Inside an RJ45 jack, eight springy contacts must be held in line, kept apart and insulated from the metal shell, through soldering and for life; 1,000,000 jacks a year. From the middle of the face, the pocket for the holder runs from 1.2 to 11.2 back, 6.4 to each side and 2.55 to 7.1 up, with 0.3 mm round inner corners; a board closes it behind and pushes forward with 100 N. The tails, 0.5 wide and 0.45 thick, go straight back at x = -3.35, -0.29, 2.77 (2.85 up), ±1.53 (3.6 up) and -2.77, 0.29, 3.35 (4.35 up). Their free tips, 0.5 wide at 1.02 pitch, end 10 back and press down at 0.6 up. Below it, room 11.9 wide reaches 3.05 below the axis, behind a spring bar that ends 9.6 back. Four fork tails at 2.9 pitch stand 0.6 out of the board, 5.5 up.

Soldering heat and thin ribs decide the material: glass-filled PBT, V0, injection moulded.

The main body is a wall 1.6 mm thick against the board, from 9.6 to 11.2 back. Each tail has its own closed seat through it, 0.55 wide but only 0.4 high, so the 0.45 mm strip is gripped by its thickness and barbs can bite the sides.

Below the seats the wall becomes a comb. Its slots are 0.6 mm wide, which leaves ribs of 0.42 mm between contacts, and their floors lie just under the tips to take the preload. The slots stop 0.65 mm short of the board, so the tips stay insulated from it.

Two cheeks run forward to the front of the pocket and locate the piece between front wall and board without any fastening. They also carry the board's 100 N to that wall. Their noses are bevelled to clear the round corners. Four 1 mm holes receive the fork tails. Everything draws along one axis, with no undercuts.

CAD program (FreeCAD, mm):

```python
"""Contact carrier."""

from math import cos, radians, tan
import FreeCAD as App
import Part
from FreeCAD import Vector

DRAFT = 0.5
PLAY = 0.1
LEAD_IN = 0.2
PLUG_STOP_Y = (8.3, 9.4)
FRONT_WALL = 1.2
SPRING_T = 0.2
BOARD_Y = 11.2
IDC_PITCH = 2.9
IDC_Z = 5.5
IDC_HOLE = 1
IDC_XS = [(i - 1.5) * IDC_PITCH for i in range(4)]
PITCH = 1.02
CONTACT_W = 0.5
CONTACT_T = 0.45
BEAM_TIP = Vector(10, 0.6, 0)
BEAM_ANGLE = 18
TAIL_STEP = 0.8  # short of a pitch: the lands keep the 0.36 of IEC 60603-7 from those of pins 3 and 6
HIGH, MIDDLE, LOW = (4.35, 1.5, TAIL_STEP), (3.6, 1.1, 0), (2.85, 1.1, -TAIL_STEP)  # tail's height, loop's radius, tail's step aside
PIN_KINDS = [HIGH, LOW, MIDDLE, HIGH, LOW, MIDDLE, HIGH, LOW]
PIN_XS = [(i - 3.5) * PITCH for i in range(8)]
PIN_PLACES = [(x + step, z) for x, (z, _, step) in zip(PIN_XS, PIN_KINDS)]
CHEEK_X, CHEEK_Z, CHEEK_NOSE_X, CHEEK_NOSE_Z = (5.15, 6.25), (2.65, 6.95), 6, 6.5
COMB_X, COMB_Y, COMB_TOP, COMB_END = 5.3, (PLUG_STOP_Y[1] + SPRING_T, 10.55), 2.1, -2.9


def drafted(outline, length, taper):
    """Solid from a convex outline (x, z) at the board; it narrows toward the face."""
    inset = length * tan(radians(taper))
    near = [Vector(x, BOARD_Y, z) for x, z in outline]
    far = []
    for i, corner in enumerate(near):
        before = (corner - near[i - 1]).normalize()
        after = (near[(i + 1) % len(near)] - corner).normalize()
        shift = (after - before) * (inset / before.cross(after).Length)
        far.append(corner + shift - Vector(0, length, 0))
    loops = [near[::-1], far]
    loops += [[near[i - 1], near[i], far[i], far[i - 1]] for i in range(len(near))]
    faces = [Part.Face(Part.makePolygon(loop + loop[:1])) for loop in loops]
    return Part.makeSolid(Part.makeShell(faces))


def span(u, v):
    """Rectangle from -u to u, and between the two heights v."""
    return [(-u, v[0]), (u, v[0]), (u, v[1]), (-u, v[1])]


def block(x, z, width, height, y):
    """Box centred on (x, z), between the two depths y."""
    return Part.makeBox(width, y[1] - y[0], height, Vector(x - width / 2, y[0], z - height / 2))


ledge = BEAM_TIP.y - CONTACT_T / 2 * cos(radians(BEAM_ANGLE))
depth = BOARD_Y - FRONT_WALL

# cheeks that fill the body's pocket, and the wall that backs the board
cheek = drafted(
    [
        (CHEEK_X[0], CHEEK_Z[0]),
        (CHEEK_X[1], CHEEK_Z[0]),
        (CHEEK_X[1], CHEEK_Z[1] - LEAD_IN),
        (CHEEK_X[1] - LEAD_IN, CHEEK_Z[1]),
        (CHEEK_X[0], CHEEK_Z[1]),
    ],
    depth,
    DRAFT,
)
# the cheeks' noses are bevelled to clear the pocket's round corners
noses = drafted(span(CHEEK_NOSE_X + depth, (-depth, CHEEK_NOSE_Z + depth)), depth, 45)
cheek = cheek.common(noses)
comb = drafted(span(COMB_X, (COMB_END, CHEEK_Z[1])), BOARD_Y - COMB_Y[0], DRAFT)
carrier = comb.multiFuse([cheek, cheek.mirror(Vector(0, 0, 0), Vector(1, 0, 0))])

# comb: the beams' tips are preloaded on the floors of its slots
slots = [
    block(x, (ledge + COMB_TOP) / 2, CONTACT_W + PLAY, COMB_TOP - ledge, COMB_Y)
    for x in PIN_XS
]
# seats for the contacts' barbed tails, and room for the upper forks' tips
seats = [
    block(x, z, CONTACT_W + PLAY / 2, CONTACT_T - PLAY / 2, (COMB_Y[0], BOARD_Y))
    for x, z in PIN_PLACES
]
forks = [
    Part.makeCylinder(IDC_HOLE / 2, BOARD_Y - COMB_Y[0], Vector(x, COMB_Y[0], IDC_Z), Vector(0, 1, 0))
    for x in IDC_XS
]

result = carrier.cut(slots + seats + forks).removeSplitter()
Part.show(result)
```
